Please draw the plate that follows under a trowel's nose and smooths fresh mortar as the machine comes down. It also joins the two sliding shoes and carries a 2 mm replaceable knife on its underside.

From the trowel's pivot axis (x toward the wall, z up): the finished coat lies at x 18. The nose turns at radius 18 over y ±315. The shoes fill y 316 to 396.5 on each side, with front faces at x 16 from z -32 to 2, undersides at z -34, a 2 mm chamfer between the two, and M5 threads at x -9, y ±330 and ±372. The head's side walls are at y ±397. Two fixed guide rails, 10 mm square, pass at x -27 to -17, y ±387 to ±397.

Mortar presses back with up to 650 N over the width. It is hosed down daily. One per machine, 300 machines.

Mortar slides on it and water follows, so it is 2 mm 304, laser-cut, bent once and passivated.

The L does two jobs. Its front leg lies on the shoes, flush with the coat at x 18. Its bottom leg runs back 45 mm as a seat for the knife and as the stiffener. The section has about 29,700 mm4 against the wall's push, but an L bends askew, and only about 19,600 of that counts. So 650 N spread over the 632 mm between the shoes bends the bare plate back by 0.5 mm and up by 0.6 mm. The 46 mm wide knife, clamped under it, brings both down to about 0.3 mm.

Between the shoes the front leg stops at z -10. Its inner corner is then 18.9 mm from the pivot, and the nose turns past with 0.9 to spare at rest, but with none at full push. The 650 N act about 12 mm above the bend, and so also twist plate and knife, by about 1.5 degrees at mid-span (their torsion constant is about 300 mm4). That takes the leg's top back by another 0.7 mm. With the bending, its corner comes to 17.9 mm from the pivot, and the nose rubs on it. So the leg must stop at z -12 instead (SMOOTHER_TOP = -12), which leaves 2.0 at rest and about 1 at full push. In front of the shoes it goes on up to z 2.

The plate is 793 wide, 0.5 clear of each side wall. Rear corner notches pass the rails by at least 2.5 mm. Nine 5.5 mm holes in one row take five knife screws and the shoes' four.

CAD program (CadQuery, mm):

```python
"""Smoothing plate. Joins the shoes and follows close under the trowel's nose."""

import cadquery as cq

SIDES = (-1, 1)
ON_BASE = (True, True, False)
CLEAR = {3: 3.4, 4: 4.5, 5: 5.5, 6: 6.6, 8: 9, 10: 11, 12: 13.5}
SKIN_T = 2
FRAME_T = 3
HEAD_W = 800
HEAD_HALF = HEAD_W / 2 - FRAME_T
TROUGH_IN = 316
TROWEL_R = 18
SHOE_Z0 = -34
SHOE_BEVEL_Z = 2
SMOOTHER_TOP = -10
SMOOTHER_FLANGE = 45
KNIFE_SCREW_X = -9
KNIFE_SCREW_YS = (-260, -130, 0, 130, 260)
SHOE_SCREW_YS = (330, 372)

SHOE_OUT = HEAD_HALF - 0.5
SMOOTHER_Z, SMOOTHER_HALF = SHOE_Z0 - SKIN_T, SHOE_OUT
SHOE_YS, RAIL_NOTCH = [s * y for s in SIDES for y in SHOE_SCREW_YS], (26, 24)

face = TROWEL_R - SKIN_T / 2
back = TROWEL_R - SMOOTHER_FLANGE
inner_r, outer_r = SKIN_T, 2 * SKIN_T

# folded sheet
plate = (
    cq.Workplane("XZ")
    .moveTo(TROWEL_R, SHOE_BEVEL_Z)
    .lineTo(TROWEL_R, SMOOTHER_Z + outer_r)
    .tangentArcPoint((TROWEL_R - outer_r, SMOOTHER_Z), relative=False)
    .lineTo(back, SMOOTHER_Z)
    .lineTo(back, SHOE_Z0)
    .lineTo(TROWEL_R - SKIN_T - inner_r, SHOE_Z0)
    .tangentArcPoint((TROWEL_R - SKIN_T, SHOE_Z0 + inner_r), relative=False)
    .lineTo(TROWEL_R - SKIN_T, SHOE_BEVEL_Z)
    .close()
    .extrude(SMOOTHER_HALF, both=True)
)

# lowered edge between the trough's ends
plate = plate.cut(
    cq.Workplane("XY", origin=(face, 0, SMOOTHER_TOP))
    .box(SKIN_T, 2 * TROUGH_IN, TROWEL_R, centered=ON_BASE)
)

# screw holes
plate = plate.cut(
    cq.Workplane("XY", origin=(0, 0, SMOOTHER_Z))
    .pushPoints([(KNIFE_SCREW_X, y) for y in (*KNIFE_SCREW_YS, *SHOE_YS)])
    .circle(CLEAR[5] / 2)
    .extrude(SKIN_T)
)

# rail notches
notch = cq.Workplane("XY").box(*RAIL_NOTCH, SKIN_T, centered=ON_BASE).edges("|Z").fillet(2)
for s in SIDES:
    plate = plate.cut(notch.translate((back, s * SMOOTHER_HALF, SMOOTHER_Z)))

result = plate
```
